- Foot joint of a drone's landing gear: it ties a leg to a skid.
- Datum: the point where the two axes cross at a right angle.
- Skid: a 10 mm carbon tube that runs straight through.
- Leg: a 16 mm carbon tube that ends 11 mm from the datum.
- The ground lies 9.5 mm below the skid's axis, and the joint must stay off it. The leg leans 24 degrees from upright.
- Along the skid, foam sleeves begin 19 mm from the datum on one side and 34 mm on the other.
- Load: 125 N upward from the ground.
- Both tubes must hold without drilling, and come apart with hand tools.
- 1,200 a year, for wet grass and dust.

Two tubes have to be gripped without holes in them, so the tee is a clamp. One moulding in PA6-GF30 does it: a 1.2 mm slit starts at the skid and runs up through the neck, and screws draw it shut on both tubes. Two separate halves would grip as well, but make another part to mould and line up.

Three M2.5 screws close it. Two sit in ears beside the neck and grip the leg. The third passes between skid and leg end, 7.3 mm from the skid's axis, and grips the skid. Its nut is held in a pocket.

The barrel is 38 mm long and 13.2 mm across, with 14.2 mm rings at its ends. That leaves 2.4 mm to the ground. The leg sits 13 mm deep in a 19.6 mm neck.

The mould parts in the plane of the slit, and slides form the bores. Ears and slit have draft for this.

CAD program (FreeCAD, mm):

```python
"""Skid tee. It wraps round the skid (x), and is slit from there up through the neck that takes the leg (y)."""

import math

import FreeCAD as App
import Part
from FreeCAD import Vector

THREAD = 2.5
CLEARANCE = 2.7
NUTS = {2.5: (5, 2, 2.75), 3: (5.5, 2.4, 4)}  # across flats, height of the hexagon, height over all
NUT_FLATS = NUTS[THREAD][0]
MOULD_DRAFT, LEAD_IN = 1, 0.4
MOULDED_PLAY = 0.1
LEG_D = 16
SKID_D = 10
TEE_L, TEE_BARREL_D, TEE_RING_D, TEE_RING_W = 38, 13.2, 14.2, 3
TEE_NECK_D, TEE_NECK_H, TEE_SEAT, TEE_SLIT = 19.6, 24, 11, 1.2
TEE_EAR_OUT, TEE_EAR_UP, TEE_EAR_R, TEE_FACE = 12.6, 20.4, 3.4, 4.7
TEE_SCREWS = [(-TEE_EAR_OUT, TEE_EAR_UP), (0, 7.3), (TEE_EAR_OUT, TEE_EAR_UP)]
X, Y, Z = Vector(1, 0, 0), Vector(0, 1, 0), Vector(0, 0, 1)


def seat_core(tube_d, depth):
    """A moulded seat with its lead-in, from the mouth at z = 0 down."""
    r = (tube_d + MOULDED_PLAY) / 2
    core = Part.makeCylinder(r, depth, Vector(0, 0, -depth))
    return core.fuse(Part.makeCone(r, r + LEAD_IN, LEAD_IN, Vector(0, 0, -LEAD_IN)))


def tee_slit(height):
    x, low = -TEE_L / 2 - 1, TEE_SLIT / 2
    high = low + height * math.tan(math.radians(MOULD_DRAFT / 2))
    profile = Part.makePolygon([
        Vector(x, 0, -low), Vector(x, height, -high), Vector(x, height, high), Vector(x, 0, low), Vector(x, 0, -low),
    ])
    return Part.Face(profile).extrude(X * (TEE_L + 2))


def tee_seats():
    """The leg's seat, and the two halves of the skid's."""
    leg, skid = seat_core(LEG_D, TEE_NECK_H - TEE_SEAT), seat_core(SKID_D, TEE_L / 2)
    places = [(leg, App.Placement(Vector(0, TEE_NECK_H, 0), App.Rotation(X, -90)))]
    for side in (1, -1):
        places.append((skid, App.Placement(Vector(side * TEE_L / 2, 0, 0), App.Rotation(Y, side * 90))))
    return [core.transformed(place.toMatrix()) for core, place in places]


def ear_wire(r, z):
    """The outline of both ears at height z."""
    out, up = TEE_EAR_OUT, TEE_EAR_UP
    a, b = Vector(-out, up - r, z), Vector(out, up - r, z)
    c, d = Vector(out, up + r, z), Vector(-out, up + r, z)
    return Part.Wire([
        Part.LineSegment(a, b).toShape(),
        Part.Arc(b, Vector(out + r, up, z), c).toShape(),
        Part.LineSegment(c, d).toShape(),
        Part.Arc(d, Vector(-out - r, up, z), a).toShape(),
    ])


def hexagon(flat_r, x, y, z):
    """A hexagon with a corner on +x, from its radius to a flat."""
    r = flat_r / math.cos(math.radians(30))
    angles = [math.radians(60 * i) for i in range(6)]
    points = [Vector(x + r * math.cos(a), y + r * math.sin(a), z) for a in angles]
    return Part.makePolygon(points + points[:1])


slit, seats = tee_slit(TEE_NECK_H), tee_seats()
draft = math.tan(math.radians(MOULD_DRAFT))

barrel_l = TEE_L - TEE_RING_W
barrel = Part.makeCylinder(TEE_BARREL_D / 2, barrel_l, Vector(-barrel_l / 2, 0, 0), X)
rings = [Part.makeCylinder(TEE_RING_D / 2, TEE_RING_W, Vector(x, 0, 0), X) for x in (-TEE_L / 2, TEE_L / 2 - TEE_RING_W)]

neck_profile = Part.makePolygon([
    Vector(0, 0, 0),
    Vector(TEE_BARREL_D / 2 - 0.4, 0, 0),
    Vector(TEE_NECK_D / 2, TEE_SEAT - 2.5, 0),
    Vector(TEE_NECK_D / 2, TEE_NECK_H, 0),
    Vector(0, TEE_NECK_H, 0),
    Vector(0, 0, 0),
])
neck = Part.Face(neck_profile).revolve(Vector(0, 0, 0), Y, 360)

ear_face_r = TEE_EAR_R - TEE_FACE * draft
ears = [Part.makeLoft([ear_wire(TEE_EAR_R, 0), ear_wire(ear_face_r, z)], True, True) for z in (TEE_FACE, -TEE_FACE)]

tee = barrel.multiFuse([*rings, neck, *ears]).removeSplitter()
for core in (*seats, slit):
    tee = tee.cut(core)

x, y = TEE_SCREWS[1]
depth = TEE_NECK_D / 2
head = Part.makeCone(NUT_FLATS / 2, NUT_FLATS / 2 + depth * draft, depth, Vector(x, y, TEE_FACE))
nut_r = NUT_FLATS / 2 + 0.05
nut = Part.makeLoft([hexagon(nut_r, x, y, -TEE_FACE), hexagon(nut_r + depth * draft, x, y, -TEE_FACE - depth)], True, True)
tee = tee.cut(head).cut(nut)

for x, y in TEE_SCREWS:
    tee = tee.cut(Part.makeCylinder(CLEARANCE / 2, 2 * TEE_NECK_D, Vector(x, y, -TEE_NECK_D), Z))

result = tee.removeSplitter()
Part.show(result)
```
